- Product: six-pole terminal block on a 240 V reactor; this part holds and separates the poles.
- Datum: centre of the steel carrier's face; x along the poles, y up, z toward the fitter.
- Inserts: 9 x 25 x 12 mm, 16.4 mm apart, from z = 6.5 to 18.5 mm, loaded from behind.
- Clamp screws: two a pole at y = ±6 mm, heads 8.5 mm wide and 2.5 mm high. Open, the head's front is at z = 27 mm, where it must stop. Flat screwdriver from the front.
- Wires: along y at z = 11 mm, from above and below; 150 N pull.
- Back cover: 2 mm plate, rims 2.9 mm wide to z = 5.3 mm at top and bottom. Hooks at x = ±32.8 mm have barbs from y = ±12.3 to ±13.2 mm, undersides at z = 12.1 mm.
- Fixing: M3 x 30 screws with 7 mm washers at x = ±32.8 mm, into the carrier.
- Carrier nuts, 10 mm wide, at x = ±58 mm.
- Spacing from live metal: 5.5 mm air, 6.3 mm surface.
- At most two mould slides; 10,000 a year.

Six live cells with openings on four sides suit one moulding in PA6-GF30 V0. The core forms the cells from behind, the cavity forms the face, and two slides form the wire mouths.

- **Size:** 97 mm long, clear of the nuts, and 31.4 mm high. The front is at z = 29 mm.
- **Front wall:** 2 mm thick, with 7 mm screwdriver holes that an 8.5 mm head can't pass.
- **Between poles:** slits 2.4 mm wide leave walls of about 2.35 mm and avoid thick plastic.
- **Fixing screws:** sunk 5.5 mm in 7.5 mm holes. The room for the clamp heads has 4 mm corners, which leave 1.4 mm of solid wall there; square corners would leave less than 0.1 mm.
- **Wire mouths:** 10.5 mm wide, narrowing in a vee toward the back. The vee's corners and a 1 mm strip on the front side of the mouth stop the insert: 150 N on 13.2 mm² is 11 MPa.
- **Ledges:** four in two slits catch the cover's hooks.

The model, in build123d:

```python
"""Terminal housing."""

from math import radians, tan
from build123d import *

DRAFT = 0.5
SLOPE = tan(radians(DRAFT))
UP = (Align.CENTER, Align.CENTER, Align.MIN)
DOWN = (Align.CENTER, Align.CENTER, Align.MAX)
POLES, POLE_PITCH = 6, 16.4
BLOCK_L, BLOCK_H, BLOCK_D = 97, 31.4, 29
BASE_T = 2
BASE_RIM = 5.5
PAD_H, PAD_R, FRONT_WALL = 2, 2.5, 2
SLIT_W, SLIT_L = 2.4, 27
FIXING_X, FIXING_HOLE, FIXING_SINK_D, FIXING_SINK = 2 * POLE_PITCH, 4, 7.5, 5.5
DRIVER_HOLE, CLAMP_PITCH = 7, 12
MOUTH_W, MOUTH_D, MOUTH_VEE = 10.5, 12, 3.8
INSERT_W, INSERT_D, INSERT_L = 9, 12, 25
SIDE_PLAY, END_PLAY, SEAT_PLAY = 0.3, 0.6, 0.2
INSERT_SEAT = 6.5
HEAD_ROOM_L, HEAD_ROOM_R = 11.8, 4  # keeps a clamp screw captive
RIM_T = (BLOCK_H - INSERT_L - END_PLAY) / 2
LEDGE_SPAN, LEDGE_Z = 25, 12  # in two of the slits, for the hooks of the base
POLE_XS = [(k - (POLES - 1) / 2) * POLE_PITCH for k in range(POLES)]


def wire_mouths():
    """One row of wire entries, each with a vee toward the base."""
    half, vee = MOUTH_W / 2, MOUTH_W / 2 - MOUTH_VEE
    with BuildPart() as mouths:
        with BuildSketch(Plane.XZ.offset(INSERT_L / 2)):
            with Locations([(x, BASE_RIM) for x in POLE_XS]):
                Polygon((-vee, 0), (vee, 0), (half, MOUTH_VEE), (half, MOUTH_D), (-half, MOUTH_D), (-half, MOUTH_VEE), align=None)
        extrude(amount=BLOCK_H - INSERT_L)
    return mouths.part


def pole_cell():
    """The room for an insert and the heads of its two screws, open to the base."""
    width, length, depth = INSERT_W + SIDE_PLAY, INSERT_L + END_PLAY, INSERT_SEAT + INSERT_D + SEAT_PLAY
    ledge = Plane.XY.offset(depth)
    with BuildPart() as cell:
        with BuildSketch(ledge):
            Rectangle(width, length)
        extrude(amount=-depth)
        with BuildSketch(ledge):
            with GridLocations(0, length - HEAD_ROOM_L, 1, 2):
                RectangleRounded(width, HEAD_ROOM_L, HEAD_ROOM_R)
        extrude(amount=BLOCK_D - FRONT_WALL - depth)
        draft(cell.faces().filter_by(Plane.XY, reverse=True), ledge, DRAFT)
    return cell.part


cell, mouths, shoulder = pole_cell(), wire_mouths(), BLOCK_D - PAD_H
with BuildPart() as housing:
    with BuildSketch(Plane.XY.offset(BASE_T)):
        Rectangle(BLOCK_L, BLOCK_H)
    extrude(amount=shoulder - BASE_T)
    # A raised face on each pole
    with BuildSketch(Plane.XY.offset(shoulder)):
        with GridLocations(POLE_PITCH, 0, POLES, 1):
            RectangleRounded(POLE_PITCH - SLIT_W, BLOCK_H, PAD_R)
    extrude(amount=PAD_H)
    draft(housing.faces().filter_by(Plane.XY, reverse=True), Plane.XY.offset(shoulder), DRAFT)
    # Slits and fixing holes between the poles; each end runs through one of them
    with BuildSketch(Plane.YX.offset(-shoulder)):
        with GridLocations(0, POLE_PITCH, 1, POLES + 1):
            Rectangle(SLIT_L, SLIT_W)
    extrude(amount=shoulder, taper=DRAFT, mode=Mode.SUBTRACT)
    with Locations((0, 0, BLOCK_D)), GridLocations(POLE_PITCH, 0, POLES + 1, 1):
        Cone(FIXING_HOLE / 2 - SLOPE * BLOCK_D, FIXING_HOLE / 2, BLOCK_D, align=DOWN, mode=Mode.SUBTRACT)
        Cone(FIXING_SINK_D / 2 - SLOPE * FIXING_SINK, FIXING_SINK_D / 2, FIXING_SINK, align=DOWN, mode=Mode.SUBTRACT)
    # Ledges for the hooks of the base
    with BuildSketch(Plane.XY.offset(BASE_RIM)):
        with GridLocations(2 * FIXING_X, LEDGE_SPAN + FRONT_WALL, 2, 2):
            Rectangle(2 * SLIT_W, FRONT_WALL)
    extrude(amount=LEDGE_Z - BASE_RIM, taper=DRAFT)
    with GridLocations(POLE_PITCH, 0, POLES, 1):
        add(cell, mode=Mode.SUBTRACT)
    # Screwdriver holes
    with Locations((0, 0, BLOCK_D)), GridLocations(POLE_PITCH, CLAMP_PITCH, POLES, 2):
        Cylinder(DRIVER_HOLE / 2, FRONT_WALL, align=DOWN, mode=Mode.SUBTRACT)
    with PolarLocations(0, 2):
        add(mouths, mode=Mode.SUBTRACT)
    # Rebates for the rims of the base
    with GridLocations(0, BLOCK_H, 1, 2):
        Box(2 * BLOCK_L, 2 * (RIM_T + SEAT_PLAY), BASE_RIM, align=UP, mode=Mode.SUBTRACT)

result = housing.part
```
